This wall separates the wet rice bay of a food machine from its gears. x from centre, z from counter, y rearward, in mm.

- Stands on the base at z 25; top at most z 305.
- Side frames: front at y 112, M4 at (±141, 125) and (±141, 262).
- Gear plate: front at y 142, M4 at (0, 296), (-78, 204), (76, 147); M6 studs at (±68, 190).
- Six shafts, 15 across: (±50, 255), (±30.5, 198), (±21, 155).
- Two tongues 18 x 4, centred at z 129, slide between x 39 and 59 each side.
- At x -117, two 10 mm spacers sweep z 167 to 227; a hood needs M4 at (-125, 255) and (-109, 255).
- Cover magnets touch y 110 at (±120, 279) and must hold.
- M5x0.5 sensors: (120, 240), and facing each other across the bay at x ±97, y 122, z 295. Another, its nose 6.6 wide and 15 high, looks through at (113, 128), M3 screws 12.7 above and below.
- 2,400 yearly.

The magnets settle the material: the wall must be stainless and magnetic, so it is 430 rather than 304. At 2 mm it also takes four turns of an M5x0.5 thread, so those sensors screw straight into it.

One sheet with four bends makes two pillars at y 110 and a bay set back 30 mm between them. The bay's side walls face each other at x ±97 and carry the light beam's two sensors. With no joint at the corners, water has no seam to enter. The wall is 277 mm high and 300 mm wide.

Shaft holes are 16.5 mm, about 0.7 mm clear of the hexagons' corners. The tongues' slots are 40 x 6 mm, with 1 mm to spare at each end of travel. The spacers' slot is 12 x 67 mm.

The laser cuts the blank with its openings. The sensor holes are drilled and tapped after bending. Clinch nuts for the hood leave nothing loose behind the wall. They must be the hardened kind for stainless sheet, as ordinary ones are too soft to bite into 430.

The model, in CadQuery:

```python
"""Food wall. Two pillars and the roller bay between them."""

import cadquery as cq

SPLIT_Y = 110  # front face of the pillars
BASE_Z, BASE_T = 22, 3
FLOOR_Z = BASE_Z + BASE_T
COVER_MAGNETS = [(-120, 279), (120, 279), (120, 240)]  # the last one works the sensor behind it
TABLE_Z = 120
SHEET = 2
FRAME_X = 150
FLANGE_X = 141
BAY_HALF, BAY_Y, WALL_TOP_Z = 97, 140, 302
WALL_SCREW_ZS = (125, 262)
BEND_R = 2
CLINCH_M4 = 5.4
ROLLER_AXES = {"top": (50, 255), "middle": (30.5, 198), "bottom": (21, 155)}  # x, z of the right roller
SPACERS = [(0, 296), (-78, 204), (76, 147)]
LOCATING_PIN = (68, 190)
BEAM_Y, BEAM_Z, SENSOR_D = 122, 295, 5  # the barrel sensors are M5 x 0.5
CRANK_X = 25
COMB_THROW = 10
COMB_X = CRANK_X + COMB_THROW
COMB_Z = 127
COMB_T = 4
TONGUE_X = 24
TONGUE_W = 16
PRESS_X = -117
PRESS_THROW = 12
ARM_SPACER_ZS = (196, 222)
ARM_SPACER_D = 10
HOOD_Z1 = 248
HOOD_SCREW_HALF = 8
BALL_SENSOR_AT, BALL_SENSOR_HOLES = (113, TABLE_Z + 8), 25.4  # x, z of the sensor that looks through the wall, and the distance between its screws


def facing(y):
    """The plane at depth y: x, z; it faces the front."""
    return cq.Workplane("XZ", origin=(0, y, 0))


def oblong(x, y, z, width, height, radius):
    """A cutter for a window with round corners, centred on x, z, in the sheet whose front is at y."""
    return (
        cq.Workplane("XZ", origin=(x, y, z))
        .rect(width, height)
        .extrude(-SHEET)
        .edges("|Y")
        .fillet(radius)
    )


def pair(u, v):
    return [(-u, v), (u, v)]


ROLLER_PLACES = [at for x, z in ROLLER_AXES.values() for at in pair(x, z)]
HOOD_SCREWS = [(PRESS_X + side * HOOD_SCREW_HALF, HOOD_Z1 + 7) for side in (-1, 1)]
LOCATING_PINS = pair(*LOCATING_PIN)

pillar, bay = facing(SPLIT_Y), facing(BAY_Y)
sensor_x, sensor_z = BALL_SENSOR_AT

# the bent sheet
line = [
    (FRAME_X, SPLIT_Y),
    (BAY_HALF, SPLIT_Y),
    (BAY_HALF, BAY_Y),
    (-BAY_HALF, BAY_Y),
    (-BAY_HALF, SPLIT_Y),
    (-FRAME_X, SPLIT_Y),
    (-FRAME_X, SPLIT_Y + SHEET),
    (-BAY_HALF - SHEET, SPLIT_Y + SHEET),
    (-BAY_HALF - SHEET, BAY_Y + SHEET),
    (BAY_HALF + SHEET, BAY_Y + SHEET),
    (BAY_HALF + SHEET, SPLIT_Y + SHEET),
    (FRAME_X, SPLIT_Y + SHEET),
]


def at_bend(edge):
    return abs(edge.Center().x) < FRAME_X - 1


def inside_bend(edge):
    return SPLIT_Y + SHEET / 2 < edge.Center().y < BAY_Y + SHEET / 2


wall = (
    cq.Workplane("XY", origin=(0, 0, FLOOR_Z))
    .polyline(line)
    .close()
    .extrude(WALL_TOP_Z - FLOOR_Z)
)
wall = wall.edges("|Z").filter(lambda e: at_bend(e) and inside_bend(e)).fillet(BEND_R)
wall = wall.edges("|Z").filter(lambda e: at_bend(e) and not inside_bend(e)).fillet(BEND_R + SHEET)

# the roller bay
for places, d in ((ROLLER_PLACES, 16.5), (SPACERS, 4.5), (LOCATING_PINS, 6.6)):
    wall = wall.cut(bay.pushPoints(places).circle(d / 2).extrude(-SHEET))
for side in (-1, 1):
    wall = wall.cut(
        oblong(
            side * (COMB_X + TONGUE_X - COMB_THROW),
            BAY_Y,
            COMB_Z + COMB_T / 2,
            TONGUE_W + 2 * COMB_THROW + 4,
            COMB_T + 2,
            1,
        )
    )

# the pillars
for places, d in (
    ([at for z in WALL_SCREW_ZS for at in pair(FLANGE_X, z)], 4.8),
    (HOOD_SCREWS, CLINCH_M4),
    (COVER_MAGNETS[2:], SENSOR_D),
    ([(sensor_x, sensor_z + side * BALL_SENSOR_HOLES / 2) for side in (-1, 1)], 3.4),
):
    wall = wall.cut(pillar.pushPoints(places).circle(d / 2).extrude(-SHEET))
press_z0, press_z1 = ARM_SPACER_ZS[0] - 2 * PRESS_THROW - 6, ARM_SPACER_ZS[1] + 11
wall = wall.cut(
    oblong(PRESS_X, SPLIT_Y, (press_z0 + press_z1) / 2, ARM_SPACER_D + 2, press_z1 - press_z0, 5)
)
wall = wall.cut(oblong(sensor_x, SPLIT_Y, sensor_z, 7.2, 16, 1))

# the beam sensors look across the bay
wall = wall.cut(
    cq.Workplane("YZ")
    .center(BEAM_Y, BEAM_Z)
    .circle(SENSOR_D / 2)
    .extrude(BAY_HALF + SHEET, both=True)
)

result = wall
```
